This part closes the rear of a water pump's casing and holds the fixed half of the shaft seal. 3,000 are needed a year. Distances run along the shaft from the casing's joint face, positive into the casing.

- Casing: bore 165 mm, sealed by a 160 × 3 mm O-ring.
- Bracket behind: recess 165 mm across, floor at −4, bore 98 mm. The part must centre the bracket on the casing. Four 8.7 mm holes for 5/16-18 screws lie on 143 mm.
- Seal seat: needs a 47.63 mm bore from −39.6, and is 11.1 long. The rotating seal head, 54 mm across, runs from −28.5 to −1.5 and needs pumped water round it.
- Shaft sleeve: 31.75 mm.
- The impeller's back turns at +19.5, and its 40 mm hub reaches back to +1.5; a slinger turns at −57.
- Water to 105 °C at 12 bar, tested at 18. It must still come out after years.

The pressure pushes this part onto the bracket, so its screws only hold it during assembly and draw it out of the casing again. Grey iron, sand cast on a core for the seal chamber, suits the dished shape.

The wall is 9 mm thick. Taken as a strip between hub and rim, without the spokes, it sees 6 × (31 N/mm × 16.5 mm + 109 N) / 9² = 46 MPa at 12 bar and 69 MPa in the test, against about 200 for the iron. Four spokes behind it give depth for the tapped holes.

The rim is 164.94 mm across and fits both casing and bracket, which centres one on the other. On the wet side of the O-ring it drops to 164 mm, so rust can't lock it in the bore. The groove leaves 2.4 mm for the 3 mm cord, a squeeze of a fifth.

The chamber widens toward the impeller, which lets water reach the seal. A 68 mm hub at the back gives the chuck a hold, so rim, groove and seat bore can be cut in one setting.

The part in CadQuery (millimetres):

```python
"""Cover. x = 0 is the casing's joint face. Its rim carries the O-ring, and centres the bracket on the casing; the hub is for the chuck."""

from math import cos, radians, sin
import cadquery as cq

UNC_516 = (7.938, 1.411)
IRON_STOCK = 2.5
POCKET_DRAFT = 1.6
CASE_FACE = -36
CHAMBER_D = 165
CASE_SCREWS = 8
CASE_ANGLES = [(k + 0.5) * 360 / CASE_SCREWS for k in range(CASE_SCREWS)]
COVER_FRONT, COVER_RECESS, COVER_WALL, COVER_HUB, COVER_BORE, PILOT_PLAY = 17.5, 4, 9, (68, 13), 34.8, 0.06
COVER_RING_AT = 11
COVER_GLAND = (CHAMBER_D - 4.8, 4.15)
COVER_NOSE_D = CHAMBER_D - 1    # on the O-ring's wet side the cover stands clear of the bore, so that it can't rust in
SPOKE_R, SPOKE, SPOKE_FACED_R = 56, (46, 18), 46    # the cover's spokes: their middle, length and width, and where their faces begin
COVER_PCD = 143
COVER_ANGLES = CASE_ANGLES[1::2]
COVER_TAP = 12.2
BRACKET_L = 69
FACE_X = CASE_FACE - BRACKET_L
JM_STEP = 73
HUB_SEAT = FACE_X + JM_STEP + 0.5    # the impeller's hub bears on the shaft sleeve here, clear of the shaft's step
HUB_X = HUB_SEAT - 3
SLEEVE_COLLAR_T = 2.5
SLEEVE_COLLAR_X = HUB_X - 0.5 - SLEEVE_COLLAR_T
SEAL_L = 27
SEAT_BORE = 47.63
SEAT_L = 11.1
SEAL_X = SLEEVE_COLLAR_X - SEAL_L
COVER_SEAT = SEAL_X - SEAT_L - CASE_FACE
COVER_BACK, COVER_MOUTH = COVER_SEAT - 6, COVER_SEAT + SEAT_L - 0.5


def across(x, way=1):
    """The plane square to the shaft at x; its own x points up."""
    return cq.Plane(origin=(x, 0, 0), xDir=(0, 0, 1), normal=(way, 0, 0))


def meridian(angle):
    """The plane through the shaft at this angle; points on it are (x, radius)."""
    return cq.Plane(origin=(0, 0, 0), xDir=(1, 0, 0), normal=(0, -cos(radians(angle)), -sin(radians(angle))))


def outline(points):
    """A closed sketch through (u, v) corners; a third number rounds that corner."""
    corners = [p[:2] for p in points]
    sketch = cq.Sketch().polygon(corners + corners[:1])
    for u, v, radius in (p for p in points if len(p) == 3):
        sketch = sketch.vertices(cq.selectors.NearestToPointSelector((u, v, 0))).fillet(radius).reset()
    return sketch


def turned(points):
    """A solid turned about X from its (x, radius) corners."""
    return cq.Workplane("XY").placeSketch(outline(points)).revolve(360, (0, 0, 0), (1, 0, 0))


def tapped(thread, depth):
    """A tapped hole along +X from the origin; the core drill goes 1.5 pitches further."""
    d, pitch = thread
    drill_d, drill_depth = round(d - pitch, 1), depth + 1.5 * pitch
    return turned([(0, 0), (0, d / 2), (depth, d / 2), (depth, drill_d / 2),
                   (drill_depth, drill_d / 2), (drill_depth + 0.3 * drill_d, 0)])


def cover_casting():
    """A dished wall between the rim and the seal's hub, with four spokes behind it that take its screws."""
    s, wall, back = IRON_STOCK, COVER_FRONT - COVER_WALL, -COVER_RECESS - IRON_STOCK
    rim, bore = CHAMBER_D / 2 + s, SEAT_BORE / 2 - s
    spokes = (
        cq.Workplane(across(wall + 1, -1))
        .polarArray(SPOKE_R, -COVER_ANGLES[0], 360, len(COVER_ANGLES))
        .rect(*SPOKE)
        .extrude(wall - back + 3, taper=POCKET_DRAFT)
    )
    pockets = (
        cq.Workplane(meridian(COVER_ANGLES[0]))
        .polyline([(wall, 40), (wall, 73), (back - 1, 74.5), (back - 1, 39)])
        .close()
        .revolve(360, (0, 0, 0), (1, 0, 0))
        .cut(spokes)
        .edges()
        .filter(lambda e: e.BoundingBox().xmax > back)
        .fillet(3)
    )
    cover = turned([(COVER_BACK - s, 0), (COVER_BACK - s, COVER_HUB[0] / 2 + s, 2), (back, 38), (back, rim - 0.5), (wall, rim + 0.5),
                    (COVER_FRONT + s, rim), (COVER_FRONT + s, 30), (COVER_MOUTH + s + 1, 26.2, 2), (COVER_MOUTH + s, bore + 0.2, 2),
                    (COVER_SEAT + s, bore - 0.2, 2), (COVER_SEAT + s, 0)])
    return cover.cut(pockets)


rim, nose, bore, hole, back = (CHAMBER_D - PILOT_PLAY) / 2, COVER_NOSE_D / 2, SEAT_BORE / 2, COVER_BORE / 2, -COVER_RECESS
hub, shoulder, (gland, width) = COVER_HUB[0] / 2, COVER_BACK + COVER_HUB[1], COVER_GLAND
machined = turned([(COVER_BACK, hole), (COVER_BACK, hub - 0.5), (COVER_BACK + 0.5, hub), (shoulder, hub), (shoulder, SPOKE_FACED_R),
                   (back, SPOKE_FACED_R), (back, rim - 0.6), (back + 0.6, rim), (COVER_RING_AT, rim), (COVER_RING_AT, nose),
                   (COVER_FRONT - 1, nose), (COVER_FRONT, nose - 0.5), (COVER_FRONT, 32.5, 2), (COVER_MOUTH, 28.5, 1), (COVER_MOUTH, bore + 0.6),
                   (COVER_MOUTH - 1.6, bore), (COVER_SEAT, bore), (COVER_SEAT, hole)])
groove = cq.Workplane(across(COVER_RING_AT - width / 2)).circle(CHAMBER_D / 2).circle(gland / 2).extrude(width)
cover = cover_casting().intersect(machined).cut(groove)
screw_hole = tapped(UNC_516, COVER_TAP).translate((back, 0, COVER_PCD / 2))
for angle in COVER_ANGLES:
    cover = cover.cut(screw_hole.rotate((0, 0, 0), (1, 0, 0), angle))

result = cover
```
